The rover's teach pendant (232 × 200 mm, 0.8 kg) rides on the lid of the electronics box. Design what carries it.

Datum: middle of the lid's front edge, on its top face. x is to the side, y to the rear.
- Lid: 340 × 388 mm, held by six M5 screws at x ±161, y 58, 194 and 330. They may hold your part too, and must be reachable with the pendant in place.
- Cable gland: 21 mm across and 22 mm high, at x 100, y 350.
- Pendant: two studs, 6 mm thick, with 12 mm heads that leave 2.3 mm under its back. They drop in, slide 12 mm toward +x and end at x −66 and 54, y 223.
- Latch: bought, with two M5 screws at x −62 and −30, y 335.

Someone hitting the pendant's stop button pushes down with 200 N. 40 a year.

The studs need free space under a thin plate, so I fold a low table from one sheet: a top, two legs and two feet on the lid.

The sheet is 2 mm 5052, which fits the studs' 2.3 mm necks and bends without cracking at a 2 mm radius. The top is 17 mm above the lid. The stud heads hang 3.3 mm below the plate, well clear of it.

The top is 296 mm wide. That puts the feet's screws 13 mm outside the legs, where a key reaches them past the pendant. Two keyholes have 13 mm entries and 6.3 mm slots. A 25 mm hole clears the gland, which is taller than the table, and two pressed-in nuts take the latch. Two tabs turn down at the front edge.

For 200 N in mid-span, 200 × 296/4 = 14,800 Nmm on 380 × 2²/6 = 253 mm³ gives 58 MPa, well below yield. It is laser cut, bent and powder coated.

The model, in CadQuery:

```python
"""Cradle. x and y run as in the brief, whose datum lies at (0, 42, 589) here."""

import cadquery as cq

CLEAR = {2: 2.4, 2.5: 2.9, 3: 3.4, 4: 4.5, 5: 5.5, 6: 6.6, 8: 9}
CLINCH = {5: (6.4, 8.7, 2), 6: (8.7, 11, 4)}  # shank, body, height
SKIN_T, SKIN_R = 2, 2
BOX_ROOF_Z = 585
LID_GAP = 2
LID_Z = BOX_ROOF_Z + LID_GAP
LID_X = 170
LID_Y = (42, 430)
LID_SCREWS = [(x, y) for x in (-161, 161) for y in (100, 236, 372)]
CRADLE_X, CRADLE_TOP, CRADLE_GAP_X = 148, 606, 108
PENDANT = (232, 200, 24)
PENDANT_X = -6
PENDANT_Y = 265
PENDANT_STUDS, STUD_D, STUD_HEAD, STUD_PLAY, KEYHOLE_L = (-60, 60), 6, (12, 3), 0.3, 12
LATCH = (46, 22, 5)
LATCH_X = -40
LATCH_SCREWS = 32

PENDANT_INLET = (100, 392)
LATCH_AT = (PENDANT_X + LATCH_X, PENDANT_Y + (PENDANT[1] + LATCH[1]) / 2 + 1)
LATCH_HOLES = [(LATCH_AT[0] + s * LATCH_SCREWS / 2, LATCH_AT[1]) for s in (-1, 1)]


def make_cradle():
    low, (y0, y1) = LID_Z + 2 * SKIN_T, (LID_Y[0] + 4, LID_Y[1])
    outer = SKIN_R + SKIN_T  # outer radius of the bends

    # right half of the top, with its leg and foot
    half = (
        cq.Workplane("XZ", origin=(0, y0 + 4, 0))
        .moveTo(0, CRADLE_TOP)
        .lineTo(CRADLE_X - outer, CRADLE_TOP)
        .tangentArcPoint((CRADLE_X, CRADLE_TOP - outer), relative=False)
        .lineTo(CRADLE_X, low + SKIN_R)
        .tangentArcPoint((CRADLE_X + SKIN_R, low), relative=False)
        .lineTo(LID_X, low)
        .lineTo(LID_X, low - SKIN_T)
        .lineTo(CRADLE_X + SKIN_R, low - SKIN_T)
        .tangentArcPoint((CRADLE_X - SKIN_T, low + SKIN_R), relative=False)
        .lineTo(CRADLE_X - SKIN_T, CRADLE_TOP - outer)
        .tangentArcPoint((CRADLE_X - outer, CRADLE_TOP - SKIN_T), relative=False)
        .lineTo(0, CRADLE_TOP - SKIN_T)
        .close()
        .extrude(-(y1 - y0 - 4))
        .edges("|Z and >X")
        .fillet(2)
    )

    # front tab, which runs a little into the top
    tab = (
        cq.Workplane("YZ", origin=(CRADLE_GAP_X, 0, 0))
        .moveTo(y0, low - 1)
        .lineTo(y0, CRADLE_TOP - outer)
        .tangentArcPoint((y0 + outer, CRADLE_TOP), relative=False)
        .lineTo(y0 + outer + SKIN_T, CRADLE_TOP)
        .lineTo(y0 + outer + SKIN_T, CRADLE_TOP - SKIN_T)
        .lineTo(y0 + outer, CRADLE_TOP - SKIN_T)
        .tangentArcPoint((y0 + SKIN_T, CRADLE_TOP - outer), relative=False)
        .lineTo(y0 + SKIN_T, low - 1)
        .close()
        .extrude(CRADLE_X - 5 - CRADLE_GAP_X)
        .edges("|Y and <Z")
        .fillet(2)
    )
    cradle = half.union(tab).mirror("YZ", union=True)

    # holes for the lid screws, the pendant's inlet and the latch
    feet = cq.Workplane("XY", origin=(0, 0, low))
    top = cq.Workplane("XY", origin=(0, 0, CRADLE_TOP))
    cradle = (
        cradle
        .cut(feet.pushPoints(LID_SCREWS).circle(CLEAR[5] / 2).extrude(-SKIN_T))
        .cut(top.pushPoints([PENDANT_INLET]).circle(25 / 2).extrude(-SKIN_T))
        .cut(top.pushPoints(LATCH_HOLES).circle(CLINCH[5][0] / 2).extrude(-SKIN_T))
    )

    # keyholes for the pendant's studs
    pendant = cq.Workplane("XY", origin=(PENDANT_X, PENDANT_Y, CRADLE_TOP))
    heads = (
        pendant.pushPoints([(x - KEYHOLE_L, 0) for x in PENDANT_STUDS])
        .circle(STUD_HEAD[0] / 2 + 0.5)
        .extrude(-SKIN_T)
    )
    slots = (
        pendant.pushPoints([(x - KEYHOLE_L / 2, 0) for x in PENDANT_STUDS])
        .slot2D(KEYHOLE_L + STUD_D + STUD_PLAY, STUD_D + STUD_PLAY)
        .extrude(-SKIN_T)
    )
    return cradle.cut(heads).cut(slots)


result = make_cradle()
```
